The thumb of a haptic glove carries its own small drive, bolted on a bracket plate. The drive's moving parts and wires need a cover. Datum: the plate's top face at the middle of its front edge, with x to the rear and z up.

- The plate is 24.6 mm wide as far as x = 52.3, then narrows to 12 mm at x = 59.3, where it ends.
- The drive's top is at z = 27.4 at x = 1, 28.7 at x = 10, 26.7 at x = 22 and 22 at x = 51. It reaches 8.1 mm from the centre line near its top and 10 mm lower down.
- The drive's nose and its lead come out at the front.
- The bracket has two bosses with pilot holes for 1.6 mm screws, both at z = 3.8. One faces rearward at x = 58.1 on the centre line; the other faces left, seen from behind, at x = 4.8, 11.1 mm from it.
- It goes on from above, takes knocks and is in full view.
- 150 a year.

This is a hood, open below and in front, so that it drops over the finished drive and lets nose and lead out. At 150 a year, powder-printed PA12 gives the tapered shape without a mould; it is painted because it shows.

The wall is about 1.2 mm throughout, and two of the hollow's sections are placed to keep it so. Where the tail's steep bevels begin, at x = 53.3, a hollow section level with the hood's would leave only about 0.74 mm, too little for a corner that takes knocks, so it lies 0.6 mm further forward. At the open front edge both sections lie at x = 0; with the hollow's 1.2 mm ahead, the bevelled shoulders would thin to about 0.95 mm. The sides stand flush with the plate's 24.6 mm, and the hood closes in to 12 mm at the tail, as the plate does.

The roof follows the drive instead of running level: 25.3 mm above the plate at x = 47, rising to 30.9 mm at x = 8. That leaves about 0.9 mm over the drive's highest point. Bevelled shoulders take off the corners where the drive is narrower at its top.

Two 1.9 mm holes, one in the tail and one in the side near the front, match the bosses. Their screws pull in different directions, so the hood can neither lift nor slide.

The part in CadQuery (millimetres):

```python
"""Thumb cover."""

import cadquery as cq

WALL = 1.2
SMALL_CLEAR = 1.9
CASE_Z = -16.3
NOSE_X = -18.7
CASE_FEET = [(-46, -7.5), (-46, 7.5), (-23.5, 0)]
THUMB_HALF = 12.3
THUMB_SCREW_Z = -12.5


def inside(outline, wall):
    """An open outline that runs clockwise, moved in by the wall."""
    points = [cq.Vector(*p) for p in outline]
    normals = [cq.Vector((b - a).y, -(b - a).x).normalized() for a, b in zip(points, points[1:])]
    pairs = zip(normals[:1] + normals, normals + normals[-1:])
    return [(p + (m + n) * (wall / (1 + m.dot(n)))).toTuple()[:2] for p, (m, n) in zip(points, pairs)]


def ruled(rows):
    wires = [cq.Wire.makePolygon([cq.Vector(*p) for p in row], close=True) for row in rows]
    return cq.Workplane(obj=cq.Solid.makeLoft(wires, True))


THUMB_X, THUMB_TAIL, THUMB_HIP = (-78, NOSE_X), 6, -71
THUMB_SCREWS = [("YZ", (THUMB_X[0], 0, THUMB_SCREW_Z)), ("XZ", (CASE_FEET[2][0], THUMB_HALF, THUMB_SCREW_Z))]  # inward, from the cover's tail and side
THUMB_ROWS = [(-66, 9, 9, THUMB_HALF, 6.5), (-38, 9, 14.2, THUMB_HALF, 10), (-27, 5, 14.6, THUMB_HALF, 7)]  # x, flat, top, side, shoulder


def make_thumb_cover():
    """A hood, open below and in front. The origin is on the thumb's knuckle, with x forward, y to the left and z up; the brief's datum lies at x = -18.7, z = -16.3."""
    def hood(wall):
        # The hollow's section at the hip lies further forward, which keeps the wall's thickness under the tail's steep bevels
        sections = [
            (THUMB_X[0] + wall, 3, 3, THUMB_TAIL + 0.5 * wall, 0),
            (THUMB_HIP - 1 + 0.5 * wall, 8.5, 8.2, THUMB_HALF - 0.6, 5.5),
            *THUMB_ROWS,
            (NOSE_X, 4, 13.2, THUMB_HALF, 4),
        ]
        rows = []
        for x, flat, top, side, shoulder in sections:
            half = [(flat, top), (side, shoulder), (side, CASE_Z - wall)]
            outline = [(-y, z) for y, z in reversed(half)] + half
            rows.append([(x, *p) for p in inside(outline, wall)])
        return ruled(rows)

    cover = hood(0).cut(hood(WALL))
    for plane, origin in THUMB_SCREWS:
        cover = cover.cut(cq.Workplane(plane, origin=origin).circle(SMALL_CLEAR / 2).extrude(2 * WALL))
    return cover


result = make_thumb_cover()
```
